On our plasma head the arc's current, 0.65 A, must leave a spindle that turns at 2,778 rpm. Please design the ring that passes it to two fixed copper-graphite brushes and also carries the magnets for speed sensing.

The ring sits on the spindle's steel tail, 41.96 mm in diameter and 25 mm long, between a shoulder in front and the tail's end. A ball bearing is seated inside the tail's last 7 mm, and that seat must not be distorted.

The brushes are 6 mm round, stand parallel to the axis at 25 mm radius, and press forward from behind in the plane of the tail's end. A Hall sensor looks at the ring from the side. Its face is 30.5 mm from the axis, centred 9 mm behind the shoulder. It counts three magnets, 6 mm across and 3 mm thick. The ring has to come off for service. Annual quantity 300.

Two jobs share this ring: a sliding contact and a carrier for magnets. Brass C360 does both. It conducts well, isn't magnetic and turns easily.

The brushes run on the rear face. With a 42 mm bore and 58 mm outside, the flat track reaches from 21.3 to 28.7 mm radius, 0.7 mm beyond the brushes on each side. They slide at 2π × 0.025 × 46.3 = 7.3 m/s, so a wobbling face would make them jump. Track and bore are therefore cut in one chucking.

The outside passes the sensor with 1.5 mm to spare. Three pockets, 6.1 mm across, sink the magnets 0.3 mm below the surface. They are glued in with epoxy, since brass doesn't attract them and at full speed each pulls outward with 1.5 N.

Three M4 set screws alternate with the magnets, which keeps the ring balanced. They press on the tail 9 mm behind the shoulder, 7 mm clear of the bearing's seat. The bore has 0.04 mm of play on the tail, so the ring slides off and doesn't squeeze that seat. The length of 25 mm brings the track level with the tail's end.

The model, in FreeCAD:

```python
"""Slip ring."""

import FreeCAD as App
import Part
from FreeCAD import Vector

UP = Vector(0, 0, 1)
POINT = 0.3  # the height of a drill's point, as a part of its diameter
EDGE = 0.3
SLEEVE_END_Z = 60
SLEEVE_TAIL_D = 42
SLIP_RING_Z, SLIP_RING_D, MAGNET_Z, MAGNET_SEAT_R, MAGNET_POCKET, MAGNET_ANGLES = 35, 58, 44, 25.7, 6.1, (0, 120, 240)


def half_section(*points):
    """The half section of a turned piece, from (diameter, z) corners."""
    corners = [Vector(d / 2, 0, z) for d, z in points]
    return Part.Face(Part.makePolygon(corners + corners[:1]))


def drill(point, way, d, depth):
    """Flat-bottomed or through hole from the point, along way."""
    return Part.makeCylinder(d / 2, depth, point, way)


def blind_hole(point, way, d, depth):
    """Hole that ends in the drill's point."""
    tip = Part.makeCone(d / 2, 0, POINT * d, point + way * depth, way)
    return drill(point, way, d, depth).fuse(tip)


SLIP_RING_L, SLIP_RING_HUB = SLEEVE_END_Z - SLIP_RING_Z, Vector(0, 0, MAGNET_Z - SLIP_RING_Z)
SLIP_RING_WAYS = [App.Rotation(UP, angle).multVec(Vector(1, 0, 0)) for angle in MAGNET_ANGLES]
SLIP_RING_OUTSIDE = [
    (SLIP_RING_D - 2 * EDGE, 0),
    (SLIP_RING_D, EDGE),
    (SLIP_RING_D, SLIP_RING_L - EDGE),
    (SLIP_RING_D - 2 * EDGE, SLIP_RING_L),
]
SLIP_RING_INSIDE = [
    (SLEEVE_TAIL_D + 2 * EDGE, 0),
    (SLEEVE_TAIL_D, EDGE),
    (SLEEVE_TAIL_D, SLIP_RING_L - EDGE),
    (SLEEVE_TAIL_D + 2 * EDGE, SLIP_RING_L),
]

# the two brushes run on its rear face; three magnets and three set screws alternate round it
ring = half_section(*SLIP_RING_OUTSIDE, *SLIP_RING_INSIDE[::-1]).revolve(Vector(0, 0, 0), UP, 360)
for way in SLIP_RING_WAYS:
    ring = ring.cut(blind_hole(SLIP_RING_HUB + way * SLIP_RING_D, -way, MAGNET_POCKET, SLIP_RING_D - MAGNET_SEAT_R))
    ring = ring.cut(drill(SLIP_RING_HUB, -way, 4, SLIP_RING_D))

result = ring
Part.show(result)
```
